- Closes the air cylinder of a robot tool changer and carries the whole tool on the robot. Datum: cylinder axis, housing's rear face x = 0, robot toward +x.
- Housing: 92 x 85 face, 70 mm bore, M6 at (±37, 22) and (±36, -33); an 8 mm dowel at (38.5, -19) passes through to the robot's adapter.
- Piston: its back has a 54 mm socket, 18 mm deep, whose middle must stay free of air. The socket's floor is at x = -33.5 locked and must stop at -24.
- Spring, 40 mm outside: starts on the piston at x = -43, needs 47 mm of length, pushes up to 510 N.
- Air at 0.7 MPa from two M5 fittings: one line to the ring round the socket, one to a housing drilling at (30.5, 30), which has its O-ring in the housing's face.
- Adapter plate: 50 mm pilot, M8 at (±21, ±35).
- Bending at the robot: 95 N m. 200 a year, in coolant.

One piece seals the cylinder, seats the spring, stops the piston and meets the robot, so these features stay true to each other. It is milled from 6061 plate and anodised.

A 5.5 mm spigot with an O-ring centres it in the 70 mm bore. A boss of 53.8 mm, which ends 24 mm from the plate's face, reaches into the piston's socket. Its O-ring keeps air off the piston's middle, and its end is the stop. The 41 mm pocket inside holds the spring and sinks 4 mm into the plate, which gives the 47 mm of length.

The upper corners are cut at 45 degrees, and the M5 ports stand square on them. Each port meets a 4.2 mm drilling from the front. The locking one comes out between the boss and the spigot's seal.

The plate is 12 mm thick, all of it thread for the M8 bolts. At 95 N m each upper bolt carries about 95 / 0.078 / 2 = 0.6 kN. The 8 mm dowel runs in a radial slot, because the spigot already centres the plate.

The part in CadQuery (millimetres):

```python
"""Rear plate."""

from math import radians, sqrt, tan
import cadquery as cq

PX = (1, 0, 0)
MX = (-1, 0, 0)
SIDES = (1, -1)  # far, near
PITCH = {3: 0.5, 4: 0.7, 5: 0.8, 6: 1, 8: 1.25}
POINT = tan(radians(31))  # height of a 118 degree drill point per radius
SLOT_PLAY, SLOT_FIT = 0.5, 0.02  # the dowel only keeps the plate from turning, and slides in an oblong hole: play along and across
BREAK = 0.3  # cut edges that a hand or a lead meets are broken by so much; drawn at the holes only


def four(y, z):
    return [(a * y, b * z) for a in SIDES for b in SIDES]


def at_x(x, points):
    return [(x, y, z) for y, z in points]


BODY_H = 85
CORNER = 14
PLATE_T = 13
HOUSING_L = 75
REAR_W = 92
FOOT_CORNER = 4
REAR_T, SEAM = 12, 0.4
REAR_X = PLATE_T + HOUSING_L
M6_SEAT = (11, 6.5)
REAR_SCREWS = [(s * y, z) for s in SIDES for y, z in ((37, 22), (36, -33))]
ROBOT_PILOT, ROBOT_PILOT_H, ROBOT_BOLTS = 50, 4, four(21, 35)
ROBOT_DOWEL = 8
ROBOT_DOWEL_AT = (38.5, -19)
INDEX_W, INDEX_L, INDEX_DEPTH = 2.5, 4, 1
SLANT = sqrt(0.5)
FITTING_X = REAR_T / 2
FITTING_Y = 37.5
FITTING_Z = REAR_W / 2 + BODY_H / 2 - CORNER - FITTING_Y
LOCK_FEED = (16.3 - FITTING_Y, FITTING_Z - 16.3)  # between the boss and the seal groove
RELEASE_FEED = (FITTING_Y - 7, FITTING_Z - 7)
FEED_D = 4.2
LOCK_BORE = 70
BOSS_BORE = 54
SPIGOT_L, BOSS_L, SPRING_POCKET, SPRING_SINK = 5.5, 24, 41, 4
SPIGOT_R, BOSS_R, ROBOT_PILOT_R = LOCK_BORE / 2 - 0.03, BOSS_BORE / 2 - 0.1, ROBOT_PILOT / 2 - 0.01
BOSS_SEAL_X = 65.5
SPIGOT_SEAL_X = 83.8
SEAL_GLAND = 1.75
SEAL_GROOVE = 2.65
HH = BODY_H / 2
RW = REAR_W / 2


def section(half_width, top, bottom):
    """The body's outline in y and z, with its corners cut."""
    half = [(half_width - bottom, -HH), (half_width, bottom - HH), (half_width, HH - top), (half_width - top, HH)]
    return half + [(-y, z) for y, z in reversed(half)]


REAR_SECTION = section(RW, CORNER, FOOT_CORNER)


def groove(r, depth, start, width):
    return [(r, start), (r - depth, start), (r - depth, start + width), (r, start + width)]


def holes(way, spots, d, depth, thread=0, seat=None, lead=0):
    """Like holes, drilled along one way from their spots.

    thread: tapped length; seat: counterbore's diameter and depth; lead: chamfer at the mouth.
    """
    drill = round(d - PITCH[d], 1) if thread else d
    mouth = (seat[0] if seat else d) / 2
    wall = [(0, 0), (mouth + lead, 0)] + ([(mouth, lead)] if lead else [])
    if seat:
        wall += [(r, seat[1]) for r in (mouth, d / 2)]
    if thread:
        wall += [(r, thread) for r in (d / 2, drill / 2)]
    wall += [(drill / 2, depth), (0, depth + drill / 2 * POINT)]
    tool = (
        cq.Workplane("XZ")
        .polyline([(r, -z) for r, z in wall]).close()
        .revolve(360, (0, 0, 0), (0, 1, 0))
        .val()
    )
    normal = cq.Vector(*way) * -1
    return cq.Compound.makeCompound(
        [tool.moved(cq.Plane(origin=spot, normal=normal).location) for spot in spots]
    )


plate = (
    cq.Workplane("YZ")
    .polyline(REAR_SECTION).close()
    .extrude(REAR_T)
    .faces("<X or >X").edges().chamfer(SEAM)
)

# Sealed spigot, and the sealed boss that holds the spring and stops the piston
wall = [(0, 0), (0, -BOSS_L), (BOSS_R - 0.3, -BOSS_L), (BOSS_R, 0.3 - BOSS_L),
        *groove(BOSS_R, BOSS_R - BOSS_BORE / 2 + SEAL_GLAND, BOSS_SEAL_X - REAR_X, SEAL_GROOVE), (BOSS_R, -SPIGOT_L),
        (SPIGOT_R - 0.3, -SPIGOT_L), (SPIGOT_R, 0.3 - SPIGOT_L),
        *groove(SPIGOT_R, SPIGOT_R - LOCK_BORE / 2 + SEAL_GLAND, SPIGOT_SEAL_X - REAR_X, SEAL_GROOVE), (SPIGOT_R, 0)]
spigot = (
    cq.Workplane("XY")
    .polyline([(x, r) for r, x in wall]).close()
    .revolve(360, (0, 0, 0), (1, 0, 0))
)
spring_pocket = (
    cq.Workplane("YZ", origin=(-BOSS_L, 0, 0))
    .circle(SPRING_POCKET / 2)
    .extrude(BOSS_L + SPRING_SINK)
)
plate = plate.union(spigot).cut(spring_pocket)

# Pilot for the wrist's adapter plate
pilot = (
    cq.Workplane("YZ", origin=(REAR_T, 0, 0))
    .circle(ROBOT_PILOT_R)
    .extrude(ROBOT_PILOT_H)
    .faces(">X").edges().chamfer(0.5)
)
plate = plate.union(pilot)

# Index notch
notch = (
    cq.Workplane("YZ", origin=(REAR_T, 0, 0))
    .center(-RW, 0)
    .slot2D(2 * INDEX_L + INDEX_W, INDEX_W)
    .extrude(-INDEX_DEPTH)
)
plate = plate.cut(notch)

# Screws and robot bolts, from the outside
plate = (
    plate
    .cut(holes(MX, at_x(REAR_T, REAR_SCREWS), 6.6, REAR_T + 0.5, seat=M6_SEAT, lead=BREAK))
    .cut(holes(MX, at_x(REAR_T, ROBOT_BOLTS), 8, REAR_T + 4.5, thread=REAR_T + 2.5, lead=BREAK))
)

# Lock and release air, from the inside, and their ports in the slanted corners
plate = (
    plate
    .cut(holes(PX, at_x(-SPIGOT_L, [LOCK_FEED]), FEED_D, SPIGOT_L + FITTING_X + 1))
    .cut(holes(PX, at_x(0, [RELEASE_FEED]), FEED_D, FITTING_X + 1))
)
for s, feed in zip(SIDES, (RELEASE_FEED, LOCK_FEED)):
    plate = plate.cut(
        holes((0, -s * SLANT, -SLANT), [(FITTING_X, s * FITTING_Y, FITTING_Z)], 5,
              round((FITTING_Z - feed[1]) / SLANT + 1), thread=6)
    )

# The dowel's hole, milled oblong toward the pilot that centres the piece, with the chamfer at its mouth
slot_plane = cq.Plane(origin=(REAR_T, *ROBOT_DOWEL_AT), xDir=(0, *ROBOT_DOWEL_AT), normal=MX)
slot_w = ROBOT_DOWEL + SLOT_FIT
mouth_w = slot_w + 2 * BREAK
plate = (
    plate
    .cut(cq.Workplane(slot_plane).slot2D(SLOT_PLAY + slot_w, slot_w).extrude(REAR_T + 0.5))
    .cut(cq.Workplane(slot_plane).slot2D(SLOT_PLAY + mouth_w, mouth_w).extrude(BREAK, taper=45))
)

result = plate
```
